We need the removable back of a robotic hand's palm. Datum: middle of the wrist, x across, z up, the flat seam with the front palm at y = 0 and you behind it. The seam outline spans x = -58 to 48 and z = 0 to about 100.

Four finger hinges lie on the seam, their axes at x = -32.5, -10, 12.5 and 35, z = 98, 96, 94 and 92, the last splayed 3° outward. Each is a soft TPU strip, 2 thick, that ends in a round bar 5 across and 12 long, 6 below its axis; you close the back half of its seat. At the bar's ends two cheeks of the front palm stand 2.2 over the seam, 5.9 to 7.2 from the hinge's middle and 4.2 to 8.6 below its axis; clear them. The fingers are 18 wide. Lines load each hinge with about 7 N in use, about 15 N when a finger's servo stalls in mid-swing, and 20 to 25 N when it stalls with the finger just shut, where its arm has less leverage.

Front bosses for M2 x 6 screws, with spigots 5 across and 0.8 high, stand at (x, z) = (21.3, 20), (33.6, 52), (41.5, 76), (1.2, 84), (-50.5, 95), (-52, 82), (-52, 61) and (-31, 22).

A loose guide plate, z = 4.5 to 6.5, ends at y = 10.5; keep it in. The wrist's back cover meets your lower edge at z = 0, and its lip, 14 wide, reaches 2 up inside that edge, as far back as y = 12.1. 4,000 a year, reopened often.

This cover holds the fingers in, so its seats matter more than its skin. It is moulded in ABS with a 2.3 mm wall, parted at the seam, and everything faces the seam or the back, so the mould needs no slides.

Each finger gets a half-round seat of 2.4 mm radius for the 2.5 mm bar, which grips it by 0.1 mm. Two ribs under each seat carry the hinge's load into the shell. The notches above are 19 mm wide, half a millimetre clear of a finger at each side.

At each screw a recess takes the spigot, which places the cover before any screw is in. The head sits in a 4.6 mm well on 2.2 mm of plastic, leaving 3.8 mm of the screw for the thread in front. The boss round the well is 7.6 mm, so its wall is 1.5 mm.

Two ribs end at y = 10.8 and shut the guide plate in with 0.3 mm of play.

The part in CadQuery (millimetres):

```python
"""Back palm."""

import math
import cadquery as cq

PLAY = 0.15
CLEAR_D = 2.4
WALL = 2.3
# height, ends of the seam, corners of the back, reach of the rounding
PALM = [
    (0, -26, 26, [(-24, 8), (-15, 14), (0, 15), (15, 14), (24, 8)], 6),
    (8, -26, 26, [(-24, 8), (-15, 14), (0, 15), (15, 14), (24, 8)], 6),
    (15, -29, 26, [(-27, 8), (-16, 14), (0, 15), (15, 14), (24, 8)], 6),
    (23, -40, 27, [(-38, 8), (-22, 14), (-2, 15), (16, 14), (25, 8)], 8),
    (32, -49, 33, [(-47, 8), (-27, 14), (-4, 16), (17, 14), (31, 8)], 8),
    (42, -54, 36, [(-52, 8), (-30, 14), (-5, 16), (19, 14), (34, 8)], 7),
    (52, -56, 39, [(-54, 8), (-32, 14), (-5, 16), (21, 14), (37, 8)], 6),
    (60, -57, 42, [(-55, 8), (-33, 14), (-5, 16), (22, 14), (40, 8)], 6),
    (68, -58, 45, [(-56, 8), (-33, 14), (-5, 16), (23, 14), (43, 8)], 7),
    (77, -58, 47, [(-56, 8), (-33, 14), (-5, 15), (24, 14), (45, 8)], 9),
    (87, -58, 48, [(-56, 8), (-33, 12), (-5, 13), (24, 12), (47, 8)], 11),
    (95, -55, 48, [(-53, 7), (-33, 10), (-5, 10), (24, 10), (47, 7)], 11),
    (100, -51, 48, [(-49, 5), (-33, 6), (-5, 6), (24, 6), (47, 4)], 9),
    (101, -45, 43, [(-44, 2), (-33, 2), (-5, 2), (24, 2), (42, 2)], 5),
]
KNUCKLE_FALL, FALL_FROM, FALL_TO = 0.11, 68, 98  # the knuckle line falls toward the little finger
BACK_BOSS_D = 7.6
SPIGOT_D = 5
SPIGOT_H = 0.8
HEAD_ROOM_D = 4.6
GRIP = 2.2
RIB = 1.3
PALM_BOSSES = [(21.3, 20), (33.6, 52), (41.5, 76), (1.2, 84), (-50.5, 95), (-52, 82), (-52, 61), (-31, 22)]
PLATE_Z = 4.5
PLATE_T = 2
PLATE_BACK = 10.5
LARGE = dict(width=12, web=2, bulb=5, reach=6, gap=3)
SQUEEZE = 0.1
CRADLE_X = 3.4
NECK = 0.45
CORE_DRAFT = 0.6
FINGER_PITCH, FINGER_STEP, INDEX_X, INDEX_Z, NOTCH_W = 22.5, 2, -32.5, 98, 19
LITTLE_SPLAY = 3


def knuckle(k, splay=0):
    return cq.Location((INDEX_X + k * FINGER_PITCH, 0, INDEX_Z - k * FINGER_STEP), (0, 1, 0), splay)


FINGERS = [knuckle(0), knuckle(1), knuckle(2), knuckle(3, LITTLE_SPLAY)]


def tan(degrees):
    return math.tan(math.radians(degrees))


def eased(rows, per=3):
    """Rows at short steps on a smooth curve that starts and ends on the first and last row and is led by the others."""
    rows = [[2 * a - b for a, b in zip(*rows[:2])], *rows, [2 * a - b for a, b in zip(*rows[:-3:-1])]]
    spots = [(k, i / per) for k in range(len(rows) - 3) for i in range(per)] + [(len(rows) - 4, 1)]
    return [
        [
            ((1 - t) ** 3 * a + (3 * t**3 - 6 * t * t + 4) * b + (3 * t * (1 + t - t * t) + 1) * c + t**3 * d) / 6
            for a, b, c, d in zip(*rows[k : k + 4])
        ]
        for k, t in spots
    ]


def rounded(points, reach):
    """The poles of a line from the first point to the last that rounds each corner between them over its reach."""
    poles = [points[0]]
    for k, (a, b, c) in enumerate(zip(points, points[1:], points[2:])):
        back = (a - b).normalized() * min(reach, (a - b).Length * (0.8 if k == 0 else 0.42))
        on = (c - b).normalized() * min(reach, (c - b).Length * (0.8 if k == len(points) - 3 else 0.42))
        poles += [b + back, b + back * 0.45, b + on * 0.45, b + on]
    return poles + [points[-1]]


def curve(poles):
    """The even cubic spline with those poles, drawn through its knots."""
    p = poles
    knots = [
        p[0],
        (p[1] * 3 + p[2] * 7 + p[3] * 2) * (1 / 12),
        *[(a + b * 4 + c) * (1 / 6) for a, b, c in zip(p[2:], p[3:], p[4:-2])],
        (p[-2] * 3 + p[-3] * 7 + p[-4] * 2) * (1 / 12),
        p[-1],
    ]
    return cq.Edge.makeSpline(
        knots,
        tangents=[(p[1] - p[0]) * 3, (p[-1] - p[-2]) * 3],
        parameters=[float(k) for k in range(len(knots))],
        scale=False,
    )


def inward(net, wall, heights):
    """The poles of the face that lies one wall inside a net of poles, at those heights."""
    columns = []
    for j in range(len(net[0])):
        moved = []
        for i, row in enumerate(net):
            across = row[min(j + 1, len(row) - 1)] - row[max(j - 1, 0)]
            along = net[min(i + 1, len(net) - 1)][j] - net[max(i - 1, 0)][j]
            point = row[j] + across.cross(along).normalized() * wall
            if not moved or point.z > moved[-1].z + 0.2:
                moved.append(point)
        spans = [next((pair for pair in zip(moved, moved[1:]) if pair[1].z >= z), moved[-2:]) for z in heights]
        columns.append([a + (b - a) * ((z - a.z) / (b.z - a.z)) for z, (a, b) in zip(heights, spans)])
    rows = [list(row) for row in zip(*columns)]
    for row in rows:
        row[1:-1] = [(a + b * 2 + c) * 0.25 for a, b, c in zip(row, row[1:], row[2:])]
        for order, way in ((range(1, len(row) // 2), 1), (range(len(row) - 2, len(row) // 2, -1), -1)):
            for j in order:
                least = row[j - way].x + way * (0.05 + abs(row[j].y - row[j - way].y) * tan(1.5))
                x = max(row[j].x, least) if way > 0 else min(row[j].x, least)
                row[j] = cq.Vector(x, row[j].y, row[j].z)
        row[0], row[-1] = (cq.Vector(p.x, -1, p.z) for p in (row[0], row[-1]))
    return rows


def skin(wall=0):
    """The back half of the palm; with a wall, the room inside it, which runs past the seam and the open end."""
    rows = eased([(z, x0, 0, *(v for corner in back for v in corner), x1, 0, reach) for z, x0, x1, back, reach in PALM])
    net = [rounded([cq.Vector(x, depth, z) for x, depth in zip(xy[::2], xy[1::2])], reach) for z, *xy, reach in rows]
    if wall:
        low, high = rows[0][0] - 1, rows[-1][0] - wall - 1
        net = inward(net, wall, [low + (high - low) * k / (len(rows) - 1) for k in range(len(rows))])
    sections = []
    for row in net:
        t = min(max((row[0].z - FALL_FROM) / (FALL_TO - FALL_FROM), 0), 1)
        fall = t * t * (3 - 2 * t)
        poles = [cq.Vector(p.x, p.y, p.z - fall * (KNUCKLE_FALL * p.x + tan(2) * p.y)) for p in row]
        sections.append(cq.Wire.assembleEdges([curve(poles), cq.Edge.makeLine(poles[-1], poles[0])]))
    return cq.Workplane(obj=cq.Solid.makeLoft(sections))


def group(solids):
    return cq.Workplane().newObject(solids)


def rib(x0, x1, z0, z1, top, deep=45):
    """A drafted block that runs from its top into the shell."""
    more = deep * tan(CORE_DRAFT)
    return (
        cq.Workplane("XZ", origin=((x0 + x1) / 2, top, (z0 + z1) / 2))
        .rect(x1 - x0, z1 - z0)
        .workplane(offset=-deep)
        .rect(x1 - x0 + 2 * more, z1 - z0 + 2 * more)
        .loft(ruled=True)
        .val()
    )


def posts(spots, d, top, deep=45):
    """Drafted round posts that run from their top into the shell."""
    post = cq.Solid.makeCone(d / 2, d / 2 + deep * tan(CORE_DRAFT), deep)
    return [post.moved(cq.Location((x, top, z), (1, 0, 0), -90)) for x, z in spots]


def nests(spots):
    """What a piece loses where it is screwed onto bosses: a recess for each spigot and a hole for each screw."""
    recesses = cq.Workplane("XZ").pushPoints(spots).circle(SPIGOT_D / 2 + 0.2).extrude(-SPIGOT_H)
    holes = cq.Workplane("XZ").pushPoints(spots).circle(CLEAR_D / 2).extrude(-4)
    return recesses.union(holes)


def counterbores(spots):
    return posts(spots, HEAD_ROOM_D, SPIGOT_H + GRIP, 30)


def notches(more=0):
    """The rooms in which the digits turn; more: grown by so much into the palm."""
    half, low = NOTCH_W / 2 + more, -LARGE["gap"] / 2 - more
    notch = rib(-half, half, low, 30, -2, 27)
    return [notch.moved(finger) for finger in FINGERS]


def cradles():
    """Two ribs under each finger's hinge."""
    return [
        rib(x - RIB / 2, x + RIB / 2, -10, -3, -2, 20).moved(finger)
        for finger in FINGERS
        for x in (-CRADLE_X, CRADLE_X)
    ]


def hinge_seats():
    """Half of each finger's keyhole lies in the front palm and half in the back."""
    half = LARGE["width"] / 2 + PLAY
    bulb = (
        cq.Workplane("YZ")
        .center(0, -LARGE["reach"])
        .circle(LARGE["bulb"] / 2 - SQUEEZE)
        .extrude(half, both=True)
    )
    web = (
        cq.Workplane("YZ")
        .center(-NECK / 2, 0)
        .rect(LARGE["web"] + NECK, 2 * LARGE["reach"])
        .extrude(half, both=True)
    )
    seat = bulb.union(web).val()
    return [seat.moved(finger) for finger in FINGERS]


def make_back_palm():
    plate_ribs = [
        rib(x - RIB / 2, x + RIB / 2, PLATE_Z - 2, PLATE_Z + PLATE_T + 2, PLATE_BACK + 2 * PLAY) for x in (-10, 10)
    ]  # they shut the wire plate in
    room = (
        skin(WALL)
        .cut(group(notches(WALL)))
        .cut(group(posts(PALM_BOSSES, BACK_BOSS_D, -2) + cradles()))
        .cut(group(plate_ribs))
    )
    return (
        skin()
        .cut(group(notches()))
        .cut(room)
        .cut(group(hinge_seats() + counterbores(PALM_BOSSES)))
        .cut(nests(PALM_BOSSES))
    )


result = make_back_palm()
```
